Job: seal the joint between the fixed suction duct of a robot vacuum and its lift-out dust bin. Both faces lean 20 degrees from the upright, so the bin closes the joint as it is lowered.

Measured on the slope, from the centre of the duct's mouth:

- The mouth is 67.4 mm wide and 17.4 mm high. The flat land round it is about 3 mm wide above and at the sides, and wider below.
- The bin's inlet is 59.7 x 12.5 mm, centred 0.7 mm higher up the slope.
- With the bin home, the faces are 1.4 mm apart.
- Up to 1,400 Pa of suction, with dust, grit and hair passing through.
- The part stays on the duct, and the bin comes out after most runs.
- It must not narrow the bin's inlet.
- Yearly need: 100,000.

The joint has to close under the bin's own latch, so the seal must be soft. I cut it from 2 mm foam sheet. In the 1.4 mm gap it is squeezed by 0.6 mm, or 30 percent, which leaves some reserve for a bin that sits a little high.

The hole is 66 x 18 mm, and the ring is stuck on with its centre 1.1 mm below the mouth's, so that its upper edge stays on the land. That leaves 3 mm beside the bin's inlet on each side and about 1 mm above it, so the foam stays out of the air's way even if it bulges when squeezed. The outside is 73 x 25 mm, which makes a ring 3.5 mm wide all round: beside the mouth it nearly fills the duct's land and overhangs the opening by 0.7 mm. A narrower ring would be easy to drag off its seat as the bin slides past. The corners are rounded, 2 mm outside and 1 mm inside.

CAD program (build123d, mm):

```python
"""Duct gasket."""

import math
from build123d import *

SLOT_Y = 34


def cos(angle):
    return math.cos(math.radians(angle))


def tan(angle):
    return math.tan(math.radians(angle))


def rect(x0, x1, y0, y1, r=0):
    return [(x0, y0, r), (x1, y0, r), (x1, y1, r), (x0, y1, r)]


def outline(corners, inset=0.0, taper=0.0):
    """A face through corners (x, y) or (x, y, radius), moved inward by inset. A radius that a further taper would use up stays sharp."""
    points = [Vector(c[0], c[1]) for c in corners]
    hand = math.copysign(1, sum(a.cross(b).Z for a, b in zip(points, points[1:] + points[:1])))
    runs = []
    for k, point in enumerate(points):
        u, v = (point - points[k - 1]).normalized(), (points[(k + 1) % len(points)] - point).normalized()
        normals = [Vector(-w.Y, w.X) * hand for w in (u, v)]
        point += (normals[0] + normals[1]) * (inset / (1 + u.dot(v)))
        bend, convex, r = u.get_angle(v), math.copysign(1, u.cross(v).Z * hand), (*corners[k], 0)[2]
        if not r or min(r - inset * convex, r - (inset + taper) * convex) < 0.05:
            runs.append([point])
            continue
        r -= inset * convex
        runs.append([point - u * r * tan(bend / 2), point + (v - u).normalized() * r * (1 / cos(bend / 2) - 1), point + v * r * tan(bend / 2)])
    edges = []
    for run, following in zip(runs, runs[1:] + runs[:1]):
        edges += [Edge.make_three_point_arc(*run)] if len(run) == 3 else []
        edges.append(Edge.make_line(run[-1], following[0]))
    return Face(Wire(edges))


def centred(width, height, r=1):
    return rect(-width / 2, width / 2, -height / 2, height / 2, r)


DUCT_MOUTH = (2 * SLOT_Y - 2, 18)
thickness = 2
corners = centred(DUCT_MOUTH[0] + 7, DUCT_MOUTH[1] + 7, 2)
hole = centred(*DUCT_MOUTH)

with BuildPart() as piece:
    with BuildSketch():
        add(outline(corners))
        if hole:
            add(outline(hole), mode=Mode.SUBTRACT)
    extrude(amount=thickness)

result = piece.part
```
